Cools a 120 W motor by drawing air in through the end of its cowl and blowing it out round the rim, forward over the frame. The motor runs up to 1500 r/min in either direction, and the air flow must not depend on which.

- Shaft: a shoulder (the datum), then a 10 mm seat with one flat 4 mm from the axis.
- A circlip 1 mm thick sits 9 mm from the shoulder; its ears reach radius 8.1 mm and need pliers.
- The motor's end shield is 2.5 mm in front of the shoulder.
- The cowl is 108.4 mm inside, and its end wall is 33.2 mm behind the shoulder.
- Warm, oily air. 6,000 a year.

Straight radial blades are the shape that works alike in both rotations. Eight of them, 22 mm high, stand on a 90 mm disc, which leaves 9 mm to the cowl all round and at its end. The disc shuts off the motor side, so air enters at the middle and leaves at the rim.

Polypropylene resists oil and is moulded in one shot. Blades about 1.8 mm thick at the root, on a 2 mm disc, keep the walls even, and 0.7° of draft releases them.

The hub is 9 mm long, to fill the space between shoulder and circlip. Its D-shaped bore is 0.1 mm tight, but only over the first 3 mm; the rest is drafted, so the fan presses on easily. The blades' inner ends slope back from the hub, which opens the inlet and makes room for circlip and pliers.

The part in FreeCAD (millimetres):

```python
"""Fan. Straight blades, so that it blows in either rotation."""

import math

import FreeCAD as App
import Part
from FreeCAD import Vector

FAN_D = 90
FAN_WALL = 2
FAN_HUB_D = 15
FAN_HUB_L = 9
BLADES = 8
BLADE_H = 22
FAN_FIT, FAN_LAND = 0.1, 3  # the hub is this much tight on the shaft, over a land without draft
FAN_SEAT_D = 10
FAN_FLAT = 4
MOULD_DRAFT = 0.7

ORIGIN = Vector(0, 0, 0)
X_AXIS = Vector(1, 0, 0)
Z_AXIS = Vector(0, 0, 1)


def seat(z, grow=0):
    """The closed D section of the shaft seat at height z, grown by this much all round."""
    r = (FAN_SEAT_D - FAN_FIT) / 2 + grow
    x = FAN_FLAT - FAN_FIT / 2 + grow
    y = math.sqrt(r**2 - x**2)
    arc = Part.Arc(Vector(x, y, z), Vector(-r, 0, z), Vector(x, -y, z))
    flat = Part.LineSegment(Vector(x, -y, z), Vector(x, y, z))
    return Part.Wire([arc.toShape(), flat.toShape()])


disc = Part.makeCylinder(FAN_D / 2, FAN_WALL)

hub_h = FAN_HUB_L - FAN_WALL
hub = Part.makeCone(FAN_HUB_D / 2, FAN_HUB_D / 2 - hub_h * math.tan(math.radians(1)), hub_h, Vector(0, 0, FAN_WALL))

# One blade along +x, drafted on all four sides
x_out = FAN_D / 2 - 0.5
x_in = x_out - (FAN_D / 2 - FAN_HUB_D / 2 + 1)
half = 0.9 * FAN_WALL / 2
inset = BLADE_H * math.tan(math.radians(MOULD_DRAFT))
blade = Part.makeWedge(x_in, 0, -half, -half + inset, x_in + inset,
                       x_out, BLADE_H, half, half - inset, x_out - inset)
blade.Placement = App.Placement(Vector(0, 0, FAN_WALL), App.Rotation(X_AXIS, 90))
blades = [blade.rotated(ORIGIN, Z_AXIS, i * 360 / BLADES) for i in range(BLADES)]

fan = disc.multiFuse([hub] + blades).removeSplitter()

# The open middle above the hub, revolved from halfway between two blades
points = [(0, FAN_HUB_L), (FAN_HUB_D / 2 - 1, FAN_HUB_L), (FAN_HUB_D / 2 + 2, FAN_HUB_L - 2),
          (FAN_D / 4, FAN_WALL + BLADE_H), (0, FAN_WALL + BLADE_H), (0, FAN_HUB_L)]
section = Part.Face(Part.makePolygon([Vector(x, 0, z) for x, z in points]))
section.rotate(ORIGIN, Z_AXIS, 180 / BLADES)
fan = fan.cut(section.revolve(ORIGIN, Z_AXIS, 360))

# The shaft seat: a straight land, then draft up to the top of the hub
land = Part.Face(seat(0)).extrude(Vector(0, 0, FAN_LAND))
grow = (FAN_HUB_L - FAN_LAND) * math.tan(math.radians(MOULD_DRAFT))
drafted = Part.makeLoft([seat(FAN_LAND), seat(FAN_HUB_L, grow)], True, True)
fan = fan.cut(land).cut(drafted)

result = fan
Part.show(result)
```
